We need 200,000 wheel axles a year for a toy rover. Measure z outward from the rover's centre plane. The inner bearing is a plain plastic bore, 5.2 mm at its narrowest, from z 28 to 43.75. The outer one is 6.1 mm, from 53.75 to 60. Between them sits an acetal gear, hub from 45.6 to 53.5, with a hexagonal hole 6.15 across flats. It drives the axle and is put on from outside. The wheel has a hexagonal hole 5.15 across flats, from 64.8 to 71, behind a round bore of 6.05. An M2.5 x 8 screw holds it, head seated at 72.6. The axle passes on up to 0.54 N·m. It must stay in when the wheel is pulled outward with 70 N, and bear 100 N across it at z 76.5. Indoor use.

Two hexagons, two journals and a stop in one piece, 200,000 times a year, suit cold heading in C10C steel. Only the tapped hole is cut afterwards, and the axle is nickel-plated.

A collar 8 mm across, from z 44 to 45.6, lies between the inner bearing and the gear. A pull on the wheel presses it against the gear, which the outer bearing stops.

Diameters fall away from the collar. The outer journal is 5.9 mm, so the gear's 6.15 hexagon slides over it. The gear sits on a hexagon of 6 mm, and the wheel on one of 5 mm from z 64.5 to the end at 71.

The worst section is the start of that outer hexagon, with the tapped hole inside: 100 N × 12 mm / 12.4 mm³ = 97 MPa, safe for this steel. The M2.5 thread is 7.5 mm deep, and the screw uses 6.4 of it.

CAD program (build123d, mm):

```python
"""Axle. The gear drives it by one hexagon and the rim sits on the other; collar and gear lie between case and cover, so that the wheel can't be pulled out"""

from build123d import *

WHEEL_HUB = (45.6, 53.5)
AXLE_FOOT, AXLE_END, JOURNAL_IN, JOURNAL_OUT, COLLAR_FROM, COLLAR_D = 32.5, 71, 5, 5.9, 44, 8
GEAR_AF = 6
RIM_AF = 5
HEX_FROM = 64.5
AXLE_THREAD = 2.5
AXLE_CORE = 2.05
AXLE_TAP = 7.5
AXLE_DRILL = 9
SUB = Mode.SUBTRACT
UP = (Align.CENTER, Align.CENTER, Align.MIN)


def polygon(points):
    """A face through (u, v) corners; a third number rounds that corner."""
    with BuildSketch() as sketch:
        area = sum(a[0] * b[1] - a[1] * b[0] for a, b in zip(points, points[1:] + points[:1]))
        Polygon(*[p[:2] for p in (points if area > 0 else points[::-1])], align=None)
        for p in points:
            if len(p) > 2:
                fillet(sketch.vertices().sort_by_distance((p[0], p[1], 0))[0], p[2])
    return sketch.sketch


def rod(places, start, end, d, mode=Mode.ADD):
    with Locations(*[(*p, min(start, end)) for p in places]):
        Cylinder(d / 2, abs(end - start), align=UP, mode=mode)


def holes(places, start, end, d):
    rod(places, start, end, d, SUB)


def turn(points, mode=Mode.ADD):
    """Revolves (radius, z) corners about z."""
    revolve(Plane.XZ * polygon(points), Axis.Z, mode=mode)


AXLE_EDGE, SEAT_R = 0.4, 3.5
AXLE_PROFILE = [(0, AXLE_FOOT), (JOURNAL_IN / 2 - AXLE_EDGE, AXLE_FOOT), (JOURNAL_IN / 2, AXLE_FOOT + AXLE_EDGE), (JOURNAL_IN / 2, COLLAR_FROM), (COLLAR_D / 2, COLLAR_FROM), (COLLAR_D / 2, WHEEL_HUB[0]),
                (SEAT_R, WHEEL_HUB[0]), (SEAT_R, WHEEL_HUB[1] - 1.2), (JOURNAL_OUT / 2, WHEEL_HUB[1] - 0.2), (JOURNAL_OUT / 2, AXLE_END - 2 * AXLE_EDGE), (RIM_AF / 2 - AXLE_EDGE / 2, AXLE_END), (0, AXLE_END)]
AXLE_HEXAGONS = [(GEAR_AF, *WHEEL_HUB), (RIM_AF, HEX_FROM, AXLE_END)]

with BuildPart() as part:
    turn(AXLE_PROFILE)
    for flats, start, end in AXLE_HEXAGONS:
        with BuildSketch(Plane.XY.offset(start)):
            Circle(COLLAR_D)
            RegularPolygon(flats / 2, 6, major_radius=False, mode=SUB)
        extrude(amount=end - start, mode=SUB)
    holes([(0, 0)], AXLE_END - AXLE_TAP, AXLE_END, AXLE_THREAD)
    holes([(0, 0)], AXLE_END - AXLE_DRILL, AXLE_END, AXLE_CORE)

result = part.part
```
